This is the turning shoulder body of a 120 kg robot arm. From the turning axis and the joint face below it: a slewing ring (500 mm outside, fourteen M12 on 464 mm) and a reducer (100 mm pilot, twelve M12 on 280 mm) bolt on underneath. The shoulder line is 188 mm ahead and 603 mm up. Two reducers face each other on it, with 280 mm bodies, twelve M12 on 306 mm and seats 205 mm either side of centre. Between them the links swing within 112 mm of centre. A spring strut's 36 mm pin sits 388 mm ahead and 755 mm up. A motor mount 184 mm square rises through the floor, 140 mm behind the axis. Each shoulder drive peaks at 12 kNm, and three end-stop blocks at 220 mm radius press with up to 90 kN. A damper stops the lower arm's forward swing from full speed; its two M10, 50 mm apart, centre 288 mm ahead, 78 mm up and 40 mm left, on a seat that faces 40° upward. A 120 mm cable gland plate bolts to each side, 15 mm behind the axis and 183 mm up, with four M6 on 100 mm. A bending safety pin, 387 mm from the axis, must yield before this part's striker. Build 150 yearly.

Two reducers face to face need two stiff uprights on one foot, with their bores in line. Ductile iron, sand-cast on its side round a core, gives that in one piece; a welded box would need many plates, then stress relief. The sides have 1.5° of draft.

Each upright is hollow, with walls of 21 and 23 mm round a 31 mm room. They stand 250 mm apart, which leaves the links at least 13 mm to each wall. The reducer pads stand 5 mm proud, so the cutter clears the wall round them. At 12 kNm each reducer screw carries 12,000 / 0.153 / 12 = 6.5 kN, by friction.

The end stops sit on cast shelves 50 mm deep, and ribs behind them tie the two walls together. The striker widens from 40 mm at its tip to 200 mm at its root, so the pin bends first. Four M20 threads on spot faces take hoist rings.

The model, in build123d:

```python
"""Frame. z = 0 lies 297 below the joint face, on the turning axis; x points ahead."""

import functools
import math
from typing import NamedTuple
from build123d import *

SHOULDER_X, SHOULDER_Z = 188, 900
RANGES = {1: (-180, 180), 2: (10, 140), 3: (20, 155), 4: (-300, 300), 5: (-120, 120), 6: (-300, 300)}  # axis 3 rises as far as the reach needs
DRAFT = 1.5
SLOPE = math.tan(math.radians(DRAFT))
STOCK = 4
PITCH = {3: 0.5, 4: 0.7, 5: 0.8, 6: 1, 8: 1.25, 10: 1.5, 12: 1.75, 16: 2, 18: 1.5, 20: 2.5, 24: 3, 30: 2, 32: 1.5, 36: 2}
CLEAR = {3: 3.4, 4: 4.5, 5: 5.5, 6: 6.6, 8: 9, 10: 11, 12: 13.5, 16: 17.5, 20: 22, 30: 33}
PX, NX, PY, NY, PZ, NZ = (Vector(v) for v in ((1, 0, 0), (-1, 0, 0), (0, 1, 0), (0, -1, 0), (0, 0, 1), (0, 0, -1)))
SIDES = (NY, PY)


def for_pilot(d):
    """The bore into which a bought unit's pilot slides."""
    return d + (0.05 if d < 100 else 0.1 if d < 300 else 0.15)


def polar(r, angle):
    return r * math.cos(math.radians(angle)), r * math.sin(math.radians(angle))


def facing_plane(at, out):
    return Plane(origin=at, z_dir=out, x_dir=PY if abs(out.X) > 0.99 else (PX - out * out.X).normalized())


def seated(at, out):
    return facing_plane(at, out).location


def circle_of(at, out, d, count, start=0.0, skip=()):
    """Points on a bolt circle."""
    plane = facing_plane(at, out)
    return [plane.from_local_coords(polar(d / 2, start + 360 * k / count)) for k in range(count) if k not in skip]


def belt_arcs(circles, inset=0.0):
    """A belt laid counter-clockwise round circles (x, y, r), r < 0 for a hollow: (centre, radius, from, to) for each."""
    circles = [(x, y, r - inset) for x, y, r in circles]
    normals = [math.degrees(math.atan2(b[1] - a[1], b[0] - a[0]) - math.acos((a[2] - b[2]) / math.dist(a[:2], b[:2])))
               for a, b in zip(circles, circles[1:] + circles[:1])]
    return [(Vector(x, y), r, a, a + ((b - a) % 360 if r > 0 else -((a - b) % 360)))
            for (x, y, r), a, b in zip(circles, normals[-1:] + normals, normals)]


def belt(circles, inset=0.0):
    """The outline of that belt: arcs and their tangents."""
    if len(circles) == 1:
        x, y, r = circles[0]
        return Wire.make_circle(r - inset, Plane(origin=(x, y, 0)))
    arcs = [[c + Vector(polar(r, t)) for t in (a, (a + b) / 2, b)] for c, r, a, b in belt_arcs(circles, inset)]
    return Wire([e for a, b in zip(arcs, arcs[1:] + arcs[:1]) for e in (Edge.make_three_point_arc(*a), Edge.make_line(a[2], b[0]))])


def oblong(x0, x1, y0, y1, r):
    return [(x0 + r, y0 + r, r), (x1 - r, y0 + r, r), (x1 - r, y1 - r, r), (x0 + r, y1 - r, r)]


def level(axis, value):
    """The sketch plane across an axis: (y, z) across X, (x, z) across Y, (x, y) across Z."""
    return {"X": Plane.YZ.offset(value), "Y": Plane.XZ.offset(-value), "Z": Plane.XY.offset(value)}[axis]


def drafted(circles, axis, parting, *ends, edge=0.0, inset=0.0, slope=SLOPE):
    """The outline at the parting, drawn with draft to one end or both, its far edges rounded."""
    stations = sorted([parting, *ends])
    solid = Solid.make_loft([level(axis, s) * belt(circles, inset + slope * abs(s - parting)) for s in stations], ruled=True)
    if edge:
        k = "XYZ".index(axis)
        solid = solid.fillet(edge, [e for e in solid.edges() if any(all(abs(tuple(e @ t)[k] - s) < 1e-4 for t in (0.2, 0.7)) for s in ends)])
    return solid


def prism(circles, axis, a, b, inset=0.0):
    return Solid.extrude(Face(level(axis, a) * belt(circles, inset)), {"X": PX, "Y": PY, "Z": PZ}[axis] * (b - a))


def half_section(corners):
    """(r, z) points of a turned outline from its corners (d, z) or (d, z, chamfer)."""
    flat, points = [Vector(c[0] / 2, c[1]) for c in corners], []
    for k, corner in enumerate(corners):
        near = (flat[k - 1], flat[(k + 1) % len(flat)])
        points += [flat[k] + (n - flat[k]).normalized() * corner[2] for n in near] if len(corner) > 2 else [flat[k]]
    return [(p.X, p.Y) for p in points]


def turned(corners, at=(0, 0, 0), out=PZ):
    outline = Wire.make_polygon([(r, 0, z) for r, z in half_section(corners)])
    return Solid.revolve(Face(outline), 360, Axis.Z).moved(seated(at, out))


def rounded_turned(corners):
    """A body of revolution from corners (d, z) or (d, z, radius)."""
    with BuildSketch() as outline:
        Polygon(*[(c[0] / 2, c[1]) for c in corners], align=None)
        for d, z, r in (c for c in corners if len(c) > 2):
            fillet(outline.vertices().sort_by_distance((d / 2, z, 0))[0], r)
    return Solid.revolve(Plane.XZ * outline.sketch.face(), 360, Axis.Z)


def block(x0, x1, y0, y1, z0, z1):
    return Solid.make_box(abs(x1 - x0), abs(y1 - y0), abs(z1 - z0), Plane(origin=(min(x0, x1), min(y0, y1), min(z0, z1))))


class Facing(NamedTuple):
    """A machined face: all within d goes, up to height above it."""
    at: Vector
    out: Vector
    d: float
    height: float = STOCK + 2

    def tools(self):
        return [Solid.make_cylinder(self.d / 2, self.height, facing_plane(self.at, self.out))]


class Seat(NamedTuple):
    """A bore with a flat floor and a lead-in."""
    at: Vector
    out: Vector
    d: float
    depth: float
    lead: float = 1

    def tools(self):
        mouth = [(self.d, -self.lead), (self.d + 2 * self.lead, 0)] if self.lead else [(self.d, 0)]
        return [turned([(0, -self.depth), (self.d, -self.depth), *mouth, (0, 0)], self.at, self.out)]


class Holes(NamedTuple):
    """Like holes. kind: "plain", "tapped", "reamed" or "clamp" (for the fixture's screws); sink: a counterbore (d, depth)."""
    spots: list
    out: Vector
    d: float
    depth: float
    kind: str = "plain"
    through: bool = False
    sink: tuple = ()

    @property
    def drill(self):
        return round(self.d - PITCH[self.d] + 0.01, 1) if self.kind == "tapped" else self.d

    @property
    def drill_depth(self):
        return self.depth + (3 * PITCH[self.d] if self.kind == "tapped" and not self.through else 0)

    def tools(self):
        corners = [(self.d, -self.depth), (0, -self.depth)]
        if self.drill_depth > self.depth:
            corners[1:] = [(self.drill, -self.depth), (self.drill, -self.drill_depth), (0, -self.drill_depth)]
        if self.sink:
            d, deep = self.sink
            point = (d - self.d) / 2 * math.tan(math.radians(31)) if self.kind == "clamp" else 0
            corners[:0] = [(d, 0), (d, -deep), (self.d, -deep - point)]
        else:
            corners[:0] = [(self.d, 0)]
        hole = turned([(0, 0), *corners])
        return [hole.moved(seated(p, self.out)) for p in self.spots]

    def threads(self):
        return [{"male": False, "d": self.d, "pitch": PITCH[self.d], "from": list(p), "to": list(p - self.out * self.depth)} for p in self.spots]

    def heads(self, link, grip):
        """Where the screws sit that pass through grip into these holes."""
        return [link * seated(p + self.out * grip, self.out) for p in self.spots]


def machine(*features):
    for feature in features:
        add(feature.tools(), mode=Mode.SUBTRACT)


def gauge_hole(at, out, depth=7, d=6, through=False):
    """Each axis has a pair of these, which a gauge enters only at the axis's mastering angle: 90 for axes 2 and 3, 0 for the others"""
    return Holes([Vector(at)], out, d, depth, "reamed", through)


SLEW_SPLIT = 500
FRAME_Z = 297
TURN_PILOT = 100
MOTOR_1_AT = Vector(-140, 0, 360)
POST_X = -425
STOP_X = 387
SLEW_INNER_CIRCLE = 464
UPRIGHT_IN, UPRIGHT_OUT, UPRIGHT_PAD = 125, 200, 205
UPRIGHT_ROOM = (146, 177)
FOOT_D, FOOT_TOP, FOOT_UNDER = 620, 335, FRAME_Z - 2
BALANCER_PIVOT = (200, 152)  # from the shoulder
PIVOT = (SHOULDER_X + BALANCER_PIVOT[0], SHOULDER_Z + BALANCER_PIVOT[1])
FRAME_SIDE = [(-250, 340, 40), (265, 340, 40), (215, 700, 245), (*PIVOT, 55), (SHOULDER_X, SHOULDER_Z, 190), (-192, 455, 102)]
FRAME_ROOM = [(-246, 356, 20), (256, 356, 20), (215, 700, 225), (*PIVOT, 38), (292, 1064, 14), (SHOULDER_X, SHOULDER_Z, -172), (-6, 872, 14), (-192, 455, 80)]
GLAND_AT, GLAND_D, GLAND_WINDOW, GLAND_FACE = (-15, 480), 120, 76, 189
FRAME_DISH = [(GLAND_AT[0] - 15, GLAND_AT[1], 98), (-5, 670, 48)]
DAMPER_AT, DAMPER_LEAN, DAMPER_Y = (288, 375), 40, 40
DAMPER_OUT = Vector(math.cos(math.radians(DAMPER_LEAN)), 0, math.sin(math.radians(DAMPER_LEAN)))
DAMPER_PLACE = Plane(origin=(DAMPER_AT[0], DAMPER_Y, DAMPER_AT[1]), x_dir=PY, z_dir=DAMPER_OUT).location
DAMPER_PITCH = 50
REST_PADS, REST_PAD_Z = ((120, 230, 180), (360, 400, 150)), 1105  # from, to, half width; the frame stands on them while its foot is cut
LUG_R, LUG_W, LUG_FLARE, LUG_ROOT, LUG_Z = 440, 40, 40, 200, (295, 335)  # it flares to its root, so that the stop pin bends first
LUG_PLAN = [(LUG_W / 2 - LUG_R, 0, LUG_W / 2 - 1), (-STOP_X, -LUG_W / 2 - LUG_FLARE, -LUG_FLARE), (-280, 10 - LUG_ROOT / 2, 10), (-280, LUG_ROOT / 2 - 10, 10), (-STOP_X, LUG_W / 2 + LUG_FLARE, -LUG_FLARE)]
GAUGE_R, GAUGE_TURNS = 190, (60, 0)  # the mastering holes of crank and lower arm
END_STOP, END_STOP_R, END_STOP_FOOT, END_STOP_PITCH, OVERRUN = (70, 90, 125), 220, 12, 50, 2
EAR_TURN = 42
ARM_LUG_TURN = 238
END_STOP_SHELF, END_STOP_RIB = 50, 26
END_STOP_BEVEL = 8  # a shelf's free end falls back toward its underside, where the lower arm passes
END_STOPS = [Pos(SHOULDER_X, y, SHOULDER_Z) * Rot(0, face + sense * OVERRUN, 0) * seated((sense * END_STOP[2], 0, END_STOP_R), NX * sense)
             for y, face, sense in ((-60, RANGES[3][0] - 90 - EAR_TURN, -1), (-60, RANGES[3][1] - 90 + EAR_TURN, 1), (82, RANGES[2][0] + ARM_LUG_TURN, -1))]
PIVOT_SPIGOT = (36, 24)  # the balancer's pin bears in this bore
HOIST_REAR, HOIST_FRONT, HOIST_FACE, HOIST_DEPTH = (-30, 197, 780), (258, 148, 1087), 50, 30
RV_BODY = 280
RV_FLANGE = 330
RV_CIRCLE = 306


def beside(x, z, out, y):
    """The point y to the side out."""
    return Vector(x, 0, z) + out * y


FRAME_RECESS = Seat(PZ * FOOT_UNDER, NZ, for_pilot(SLEW_SPLIT), FRAME_Z - FOOT_UNDER, 0.5)
FRAME_PILOT = Seat(Vector(0, 0, FRAME_Z), NZ, for_pilot(TURN_PILOT), FOOT_TOP - FRAME_Z + 1)
ADAPTOR_HALF, ADAPTOR_GAP = 92, 4  # the adaptor of motor 1 stands up through the foot
MOTOR_1_ADAPTOR = oblong(MOTOR_1_AT.X - ADAPTOR_HALF, MOTOR_1_AT.X + ADAPTOR_HALF, -ADAPTOR_HALF, ADAPTOR_HALF, 30)
FRAME_SLEW_THREADS = Holes(circle_of((0, 0, FRAME_Z), NZ, SLEW_INNER_CIRCLE, 16, 11.25, skip=(7, 8)), NZ, 12, 23, "tapped")
FRAME_CARRIER_THREADS = Holes(circle_of((0, 0, FRAME_Z), NZ, 280, 16, 11.25, skip=(6, 7, 8, 9)), NZ, 12, 23, "tapped")
FRAME_FOOT_CLAMPS = Holes([Vector(x, y, FOOT_UNDER) for x, y in ((190, 0), *[(x, s * y) for x, y in ((170, 100), (75, 14), (-22, 85), (-250, 105)) for s in (-1, 1)])],
                          NZ, 8, FOOT_TOP - FOOT_UNDER + 1, "clamp", True, (20, 12))
BRACKET_HOLES = (22, 40)
FRAME_BRACKET = Pos(95, 52, FOOT_TOP)
FRAME_BRACKET_THREADS = Holes([(FRAME_BRACKET * Pos(x, 0)).position for x in BRACKET_HOLES], PZ, 6, 12, "tapped")
LUG_GAUGE = gauge_hole((POST_X, 0, LUG_Z[0]), NZ, LUG_Z[1] - LUG_Z[0], 8, True)


def upright_features(out):
    shoulder = beside(SHOULDER_X, SHOULDER_Z, out, UPRIGHT_PAD)
    pivot, gland = beside(*PIVOT, out, UPRIGHT_PAD), beside(*GLAND_AT, out, GLAND_FACE)
    gauge, hoist = polar(GAUGE_R, GAUGE_TURNS[SIDES.index(out)]), beside(*HOIST_REAR[::2], out, HOIST_REAR[1])
    return {"pad": Facing(shoulder, out, RV_FLANGE + 30),
            "bore": Seat(shoulder, out, for_pilot(RV_BODY), 34),
            "threads": Holes(circle_of(shoulder, out, RV_CIRCLE, 12, 15), out, 12, 28, "tapped"),
            "clamps": Holes(circle_of(shoulder + out * STOCK, out, RV_CIRCLE, 6), out, 8, UPRIGHT_PAD + STOCK - UPRIGHT_IN + 1, "clamp", True, (20, 14)),
            "gland face": Facing(gland, out, GLAND_D + 4),
            "gland threads": Holes(circle_of(gland, out, GLAND_D - 20, 4, 45), out, 6, GLAND_FACE - UPRIGHT_ROOM[1], "tapped", True),
            "gauge": gauge_hole(beside(SHOULDER_X + gauge[0], SHOULDER_Z + gauge[1], out, UPRIGHT_OUT), out, UPRIGHT_OUT - UPRIGHT_IN, 10, True),
            "hoist face": Facing(hoist, out, HOIST_FACE),
            "hoist": Holes([hoist], out, 20, HOIST_DEPTH, "tapped"),
            **({"pivot pad": Facing(pivot, out, 84), "pivot seat": Seat(pivot, out, *PIVOT_SPIGOT),
                "pivot": Holes([pivot - out * PIVOT_SPIGOT[1]], out, 24, 39, "tapped")} if out == NY else {})}


UPRIGHTS = [upright_features(out) for out in SIDES]
DAMPER_THREADS = Holes([(DAMPER_PLACE * Pos(s * DAMPER_PITCH / 2, 0)).position for s in (-1, 1)], DAMPER_OUT, 10, 19, "tapped")
END_STOP_HOLES = Holes([Vector(0, s * END_STOP_PITCH / 2, END_STOP[2]) for s in (-1, 1)], PZ, CLEAR[10], END_STOP[2], through=True, sink=(18, END_STOP[2] - END_STOP_FOOT))
END_STOP_THREADS = [Holes([(at * Pos(p.X, p.Y)).position for p in END_STOP_HOLES.spots], Plane(at).z_dir, 10, 21, "tapped") for at in END_STOPS]
HOIST_FACES = [Facing(beside(*HOIST_FRONT[::2], out, HOIST_FRONT[1]), PZ, HOIST_FACE, 10) for out in SIDES]
HOIST_THREADS = Holes([face.at for face in HOIST_FACES], PZ, 20, HOIST_DEPTH, "tapped")


def end_stop_shelf(at):
    """The shelf under an end stop, and the rib behind it that ties the upright's two walls together."""
    s, half, r = math.copysign(1, at.position.Y), END_STOP[1] / 2 + 6, 6
    free_end = abs(at.position.Y) - END_STOP[0] / 2
    spans = ((END_STOP_SHELF, 0, free_end, UPRIGHT_IN + 2), (END_STOP_RIB, (END_STOP_SHELF - END_STOP_RIB) / 2, UPRIGHT_ROOM[0] - 2, UPRIGHT_ROOM[1] + 2))
    upright = Plane(origin=(at.position.X, 0, at.position.Z), x_dir=PY.cross(Plane(at).z_dir), z_dir=Plane(at).z_dir)
    shelf, rib = (prism(oblong(-half, half, -below - deep, -below, r), "Y", s * y0, s * y1) for deep, below, y0, y1 in spans)
    bevel = Plane(origin=(0, s * free_end, 0), z_dir=(0, s * END_STOP_SHELF, END_STOP_BEVEL))
    return [upright * shelf.split(bevel), upright * rib]


def damper_seat(along, behind):
    """(x, z) of a point along the damper's seat and behind it."""
    p = (DAMPER_PLACE * Pos(0, along, -behind)).position
    return p.X, p.Z


def frame_gap():
    """The outline of the core between the uprights; it forms the cross wall and the damper's seat."""
    return [(-330, FOOT_TOP + 15, 15), (242, FOOT_TOP + 15, 15), (*damper_seat(45, 18), -18), (*damper_seat(-130, -20), 20),
            (520, 560, 20), (520, 1130, 20), (-60, 1130, 20), (-330, 620, 20)]


@functools.cache
def frame_casting():
    with BuildPart() as outside:
        add(drafted(FRAME_SIDE, "Y", 0, -UPRIGHT_OUT, UPRIGHT_OUT, edge=22))
        for s in (-1, 1):
            add(drafted(FRAME_DISH, "Y", s * (UPRIGHT_OUT + 1), s * (UPRIGHT_OUT - 8), slope=1.5), mode=Mode.SUBTRACT)
        add(rounded_turned([(0, FOOT_UNDER), (FOOT_D, FOOT_UNDER), (FOOT_D, 338, 14), (380, 372), (0, 372)]))
        with BuildPart():
            add(drafted(oblong(-LUG_R - 10, -260, *LUG_Z, 6), "Y", 0, -LUG_ROOT / 2 - 5, LUG_ROOT / 2 + 5))
            add(prism(LUG_PLAN, "Z", *LUG_Z), mode=Mode.INTERSECT)
        add(drafted([(265, 325, 20), (*damper_seat(-52, 2), 12), (*damper_seat(20, 10), 20)], "Y", 0, -110, 110, edge=5))
        add(drafted([(SHOULDER_X, SHOULDER_Z, RV_FLANGE / 2 + 10)], "Y", 0, -UPRIGHT_PAD - STOCK, UPRIGHT_PAD + STOCK))
        for x0, x1, half in REST_PADS:
            add(drafted(oblong(x0, x1, 1060, REST_PAD_Z + 12, 8), "Y", 0, -half, half))
        add(drafted([(*PIVOT, 37)], "Y", -UPRIGHT_OUT + 20, -UPRIGHT_PAD - STOCK))
    with BuildPart() as core:
        add(prism(frame_gap(), "Y", -UPRIGHT_IN, UPRIGHT_IN))
        add(prism([(0, 0, FOOT_D / 2 + 12)], "Z", FOOT_UNDER - 45, FOOT_UNDER))
        add([prism([(0, 0, TURN_PILOT / 2 - STOCK)], "Z", FOOT_UNDER, FOOT_TOP), prism(MOTOR_1_ADAPTOR, "Z", FOOT_UNDER, FOOT_TOP, -ADAPTOR_GAP)])
        add(block(REST_PADS[0][0] - 10, REST_PADS[1][1] + 10, -REST_PADS[0][2] - 6, REST_PADS[0][2] + 6, REST_PAD_Z, REST_PAD_Z + 30))
        for s in (-1, 1):
            add(drafted([(SHOULDER_X, SHOULDER_Z, RV_BODY / 2 + 6)], "Y", s * (UPRIGHT_IN - 1), s * (UPRIGHT_PAD - 32)))
            add(drafted([(SHOULDER_X, SHOULDER_Z, RV_BODY / 2 - 3)], "Y", s * (UPRIGHT_PAD - 40), s * (UPRIGHT_PAD + 50)))
            add(drafted(FRAME_ROOM, "Y", s * sum(UPRIGHT_ROOM) / 2, *(s * y for y in UPRIGHT_ROOM), edge=6))
            add(drafted([(*GLAND_AT, GLAND_WINDOW / 2 + 2)], "Y", s * (UPRIGHT_IN - 1), s * (UPRIGHT_OUT + 45)))
        add(drafted([(*PIVOT, 24)], "Y", -UPRIGHT_OUT, -UPRIGHT_IN - 5), mode=Mode.SUBTRACT)
        add([drafted([(*HOIST_REAR[::2], 22)], "Y", s * UPRIGHT_OUT, s * (UPRIGHT_IN + 5)) for s in (-1, 1)], mode=Mode.SUBTRACT)
        for at in END_STOPS:
            add(end_stop_shelf(at), mode=Mode.SUBTRACT)
    return outside.part, [core.part]


outside, cores = frame_casting()
with BuildPart() as frame:
    add(outside)
    add(cores, mode=Mode.SUBTRACT)
    machine(FRAME_RECESS, FRAME_PILOT, FRAME_SLEW_THREADS, FRAME_CARRIER_THREADS, FRAME_FOOT_CLAMPS, DAMPER_THREADS, FRAME_BRACKET_THREADS, LUG_GAUGE)
    machine(*END_STOP_THREADS, *HOIST_FACES, HOIST_THREADS)
    for features in UPRIGHTS:
        machine(*features.values())

result = frame.part
```
